A mower's cutter portal rocks on a steel pin of 49.8 mm diameter, inside a welded tube of 60 mm bore, 76 mm outside diameter and 147 mm length. One of these parts sits in each end of the tube and carries the pin. Shoulders on the pin face both ends of the tube, 155.4 mm apart; the rear one is 70 mm across. The pin swings slowly, up to 12 degrees either way. When one end of the bar stands on a bank, the front part takes about 25 kN radially, and pushing against an obstacle puts 5.6 kN along the axis. Grease enters at the middle of the tube, and mud and water reach the ends. At two a machine, 200 are needed a year.

Slow swinging under high load, with grease and some dirt, suits solid phosphor bronze. At 200 a year it is turned from bronze tube.

The bush is 40 mm long with a 4 mm flange, all of it bearing on the pin: 25,000 / (50 × 44) = 11 MPa. Two bushes leave 67 mm of tube between them as a grease store.

The outside is 60.09 mm, a press fit in the 60 mm bore. The bore is 50 mm, so even if it closes by the full 0.09 mm, some 0.11 mm of running play remains.

The 72 mm flange stays inside the tube's 76 mm. It takes the axial push at about 3 MPa, and two flanges leave 0.4 mm of end play between the shoulders. Small chamfers lead in the bush and the pin.

CAD program (CadQuery, mm):

```python
"""Roll bush."""

import cadquery as cq

PIN_D = 50
ROLL_SEAT = 60
ROLL_BUSH_L = 40
ROLL_LIP = 4

bore = PIN_D
seat = ROLL_SEAT + 0.09
length = ROLL_BUSH_L
flange = 72
lip = ROLL_LIP

result = (
    cq.Workplane("XZ")
    .polyline([
        (bore / 2, -lip),
        (flange / 2, -lip),
        (flange / 2, 0),
        (seat / 2, 0),
        (seat / 2, length),
        (bore / 2, length),
    ])
    .close()
    .revolve(360, (0, 0, 0), (0, 1, 0))
    .faces("<Z").edges(cq.selectors.RadiusNthSelector(0)).chamfer(0.5)
    .faces(">Z").edges(cq.selectors.RadiusNthSelector(-1)).chamfer(0.5)
)
```
